Two of these webs carry the forward battery tray of a survey boat, one each side; make one design serve both. That is 600 a year.

Datum: x from the centreline, y aft, z up from the ground line. The tray's underside is at z = 82. Its 2.9 x 9.5 mm tapping screws stand at x = ±64, y = -340, -286 and -222, and reach 8 mm below the tray. Cross frames butt against the inboard faces at x = ±61, at y = -340 and -222.

The hull's inside rises from about z = 35 at y = -212 to about z = 60 at y = -346, and also slopes up outboard. Straps 22 mm wide pass under the tray at y = -252 and y = -319.5.

In a 10 g stop a screw sees up to 160 N of pull and 90 N sideways. The bilge may be wet.

The web must hold screws in its top edge and pass their load into a bottom that slopes two ways. I rout it from 6 mm ABS sheet, which bonds well and doesn't mind bilge water. A laser would melt and char the edges to be bonded, and burning ABS gives off hydrogen cyanide. Six millimetres leaves 1.85 mm of wall each side of a 2.3 mm pilot hole. The three pilots are 9.5 mm deep, for the 8 mm of screw.

It runs from y = -346 to -212, just past the end screws. The lower edge follows the hull as it lies under the outboard face, where the bottom is highest, with 0.5 mm for the bed. A straight cutter leaves only square edges, so a wedge of adhesive fills the space below the inboard side. The flat profile then serves port and starboard alike.

Two notches in the top, 30 mm wide and 6 mm deep, let the straps through between the screws.

The part in FreeCAD (millimetres):

```python
"""Fore bearer. A fore-and-aft web that takes the packs' surge into the bottom."""

import math
import FreeCAD as App
import Part
from FreeCAD import Vector

WALL = 2.2
KEEL_Z = 18
RAIL_Z = 185
TUNNEL_ROOF = 98  # aft, each hollow deepens into a thruster tunnel
STATIONS = [(-581, 9, 7, 142, 2, 142.5, 2.8, 142.7, 3.4, 142.8, 4, 143, 4.6, 143.1, 6.6, 143.5),
            (-573, 9, 20, 133, 6, 136, 8, 137, 9.5, 137.7, 11, 138.4, 12.5, 139, 18, 141.5),
            (-550, 8, 48, 115, 12, 123, 18, 126.5, 22, 129, 26, 131.3, 30, 133.3, 43, 139),
            (-510, 6, 87, 88, 15, 99, 30, 108.5, 42, 116, 54, 123, 65, 127.5, 82, 132),
            (-450, 4, 132, 56, 16, 66, 45, 85, 65, 97, 87, 109, 107, 118, 126, 123),
            (-380, 2, 166, 33, 16, 41, 60, 65, 84, 79, 111, 92, 137, 102, 160, 107),
            (-290, 0, 195, 19, 17, 25, 74, 48, 104, 63, 137, 76, 164, 83, 188, 87),
            (-190, 0, 215, KEEL_Z, 24, KEEL_Z, 85, 34, 118, 50, 155, 63, 183, 69, 207, 71),
            (-130, 0, 222, KEEL_Z, 60, KEEL_Z, 92, 26, 123, 43, 160, 59, 188, 63, 212, 64),
            (-70, 0, 227, KEEL_Z, 72, KEEL_Z, 98, 20, 128, 37, 165, 55, 193, 58, 217, 58),
            (60, 0, 230, KEEL_Z, 90, KEEL_Z, 128, KEEL_Z, 148, 36, 175, 52, 197, 53, 221, 51),
            (180, 0, 231, KEEL_Z, 72, KEEL_Z, 120, KEEL_Z, 140, 42, 177, 55, 198, 49, 222, 46),
            (290, 0, 231, KEEL_Z, 52, KEEL_Z, 90, KEEL_Z, 104, 72, 187, 76, 198, 47, 222, 46),
            (354, -1, 231, KEEL_Z, 45, KEEL_Z, 80, KEEL_Z, 87, TUNNEL_ROOF, 193, TUNNEL_ROOF, 198, 48, 222, 48),
            (582, -4, 231, KEEL_Z, 45, KEEL_Z, 80, KEEL_Z, 87, TUNNEL_ROOF, 193, TUNNEL_ROOF, 198, 54, 222, 54)]
BLENDS = [(0.25, 0.25), (0.12, 0.3), (0.25, 0.11), (0.4, 0.25), (0.27, 0.36), (0.22, 0.35), (0.1, 0.02)]  # share of its two sides that a corner takes
HULL_R = 9
TRANSOM_R = 8
HULL_SECTIONS = 40
PILOT_HOLE = 2.3
STRAP_W = 22
DRIVE_PACK, SMALL_PACK = (170, 85, 140), (170, 50, 88)
FORE_PACK_Y = -252
FORE_TRAY_Z = 82
SMALL_PACK_Y = FORE_PACK_Y - (DRIVE_PACK[1] + SMALL_PACK[1]) / 2
PILOT_DEPTH = 9.5
BEARER_X = 64
BEARER_T = 6
FORE_BEARER_Y, FORE_SCREWS_Y, BEARER_BED, STRAP_WAY = (-346, -212), (-340, -286, -222), 0.5, STRAP_W + 8


def sin(degrees):
    return math.sin(math.radians(degrees))


def cos(degrees):
    return math.cos(math.radians(degrees))


def tan(degrees):
    return math.tan(math.radians(degrees))


def station(y):
    """The bottom's sizes at y, on fair curves through the stations."""
    ys = [row[0] for row in STATIONS]
    rates = [[(v - u) / (b[0] - a[0]) for u, v in zip(a, b)] for a, b in zip(STATIONS, STATIONS[1:])]
    slopes = [rates[0], *([2 * p * q / (p + q) if p * q > 0 else 0 for p, q in zip(a, b)] for a, b in zip(rates, rates[1:])), rates[-1]]
    k = min(max(sum(v <= y for v in ys) - 1, 0), len(ys) - 2)
    step = ys[k + 1] - ys[k]
    t = (y - ys[k]) / step
    return [(1 + 2 * t) * (1 - t) ** 2 * a + t * (1 - t) ** 2 * step * p + t * t * (3 - 2 * t) * b + t * t * (t - 1) * step * q
            for a, b, p, q in zip(STATIONS[k], STATIONS[k + 1], slopes[k], slopes[k + 1])]


def hull_corners(y):
    """A station's corners from the keel up to the port rail, with one more to starboard of the keel."""
    _, rake, breadth, keel, *pairs = station(y)
    corners = [(-pairs[0], pairs[1]), (0, keel), *zip(pairs[::2], pairs[1::2]), (breadth, RAIL_Z)]
    return [Vector(x, y + (RAIL_Z - z) * tan(rake), z) for x, z in corners]


def blend(start, corner, end):
    """A round between two lines."""
    turn = max((corner - start).getAngle(end - corner), 0.01)
    pull = 4 / 3 * math.tan(turn / 4) / math.tan(turn / 2)
    curve = Part.BezierCurve()
    curve.setPoles([start, start + (corner - start) * pull, end + (corner - end) * pull, end])
    return curve.toShape()


def hull_section(y, wall, aft=0.0):
    """The blended section at station y: wall inside the skin at a plane that lies aft of the station."""
    corners, ahead = hull_corners(y), Vector(0, cos(station(y)[1]), sin(station(y)[1]))
    drift = [b - a for a, b in zip(hull_corners(y - 0.5), hull_corners(y + 0.5))]
    ways = [(b - a).normalize() for a, b in zip(corners, corners[1:])]
    normals = [way.cross(a + b).normalize() for way, a, b in zip(ways, drift, drift[1:])]
    square = [normal.dot(way.cross(ahead)) for normal, way in zip(normals, ways)]
    depths = [(wall - aft * normal.dot(ahead)) / share for normal, share in zip(normals, square)]
    points, reaches = [], []
    for k, (before, after) in enumerate(zip(ways, ways[1:]), 1):
        half, depth = math.atan2(-before.cross(after).dot(ahead), before.dot(after)) / 2, (depths[k - 1] + depths[k]) / 2
        skew = (before + after) * ((depths[k] - depths[k - 1]) * -math.sin(2 * half) / (2 * math.cos(half) ** 2 * (math.sin(2 * half) ** 2 + 0.1)) / 2)
        points.append(corners[k] + ahead * aft + (before + after).cross(ahead) * (depth / (2 * math.cos(half) ** 2)) + skew)
        least = HULL_R * abs(math.tan(half)) * min(square[k - 1], square[k])
        sides = [(corners[n] - corners[k]).Length for n in (k - 1, k + 1)]
        reaches.append([max(max(share * side, min(least, 0.46 * side)) - depth * math.tan(half), 0.15) for share, side in zip(BLENDS[k - 1], sides)])
    top = corners[-1] + ahead * aft + ways[-1].cross(ahead) * depths[-1]
    top = top + ways[-1] * ((RAIL_Z + 1 - top.z) / ways[-1].z)
    points = [Vector(-points[1].x, points[1].y, points[1].z), *points, top]
    blends = []
    for k, reach in enumerate(reaches, 1):
        start, end = [points[k] + (points[n] - points[k]).normalize() * min(r, 0.49 * (points[n] - points[k]).Length)
                      for n, r in zip((k - 1, k + 1), reach)]
        blends.append((start, points[k], end))
    port = [Part.makeLine(blends[0][2], blends[1][0])]
    for corner, following in zip(blends[1:], [*blends[2:], [top]]):
        port += [blend(*corner), Part.makeLine(corner[2], following[0])]
    starboard = [e.mirror(Vector(0, 0, 0), Vector(1, 0, 0)) for e in reversed(port)]
    return Part.Wire([blend(*blends[0]), *port, Part.makeLine(top, Vector(-top.x, top.y, top.z)), *starboard])


def hull_form(wall):
    """The hull's skin from the stem to the transom's round, wall inside the outer face. The sections crowd toward the stem."""
    stem, end = STATIONS[0][0], STATIONS[-1][0] - TRANSOM_R
    shares = [k / (HULL_SECTIONS - 1) for k in range(HULL_SECTIONS)]
    body = [hull_section(stem + (end - stem) * t * (1 - 0.9 * (1 - t) ** 5), wall, wall * (1 - t)) for t in shares]
    return Part.makeLoft(body, False, False, False, 8)


def blind_hole(at, way, d, depth):
    drill = Part.makeCylinder(d / 2, depth, at, way)
    return drill.fuse(Part.makeCone(d / 2, 0, d / 2 * tan(31), at + way * depth, way))


def fore_bearer_pilots():
    return [Vector(y, FORE_TRAY_Z, BEARER_T / 2) for y in FORE_SCREWS_Y]


def fore_bearer_bed():
    """Points along the bottom at a fore bearer's outboard face, where the bottom is highest. X is the boat's y, and Y its z."""
    (start, end), x = FORE_BEARER_Y, BEARER_X + BEARER_T / 2
    outboard = Part.Face(Part.makePolygon([Vector(x, start, 0), Vector(x, end, 0), Vector(x, end, FORE_TRAY_Z),
                                           Vector(x, start, FORE_TRAY_Z), Vector(x, start, 0)]))
    edges = hull_form(WALL).section(outboard).Edges
    line = Part.Wire(Part.sortEdges(edges)[0])
    points = sorted(line.discretize(Number=68), key=lambda p: p.y)
    return [Vector(p.y, p.z + BEARER_BED, 0) for p in points]


start, end = FORE_BEARER_Y
bed = fore_bearer_bed()
curve = Part.BSplineCurve()
curve.interpolate(bed)
sides = Part.makePolygon([bed[-1], Vector(end, FORE_TRAY_Z, 0), Vector(start, FORE_TRAY_Z, 0), bed[0]])
bearer = Part.Face(Part.Wire([curve.toShape(), *sides.Edges])).extrude(Vector(0, 0, BEARER_T))

# ways for the straps
for y in (FORE_PACK_Y, SMALL_PACK_Y):
    way = Part.makeBox(STRAP_WAY, 12, BEARER_T, Vector(y - STRAP_WAY / 2, FORE_TRAY_Z - 6, 0))
    way = way.makeFillet(4, [e for e in way.Edges if e.BoundBox.ZLength > BEARER_T / 2])
    bearer = bearer.cut(way)

for at in fore_bearer_pilots():
    bearer = bearer.cut(blind_hole(at, Vector(0, -1, 0), PILOT_HOLE, PILOT_DEPTH))

result = bearer
Part.show(result)
```
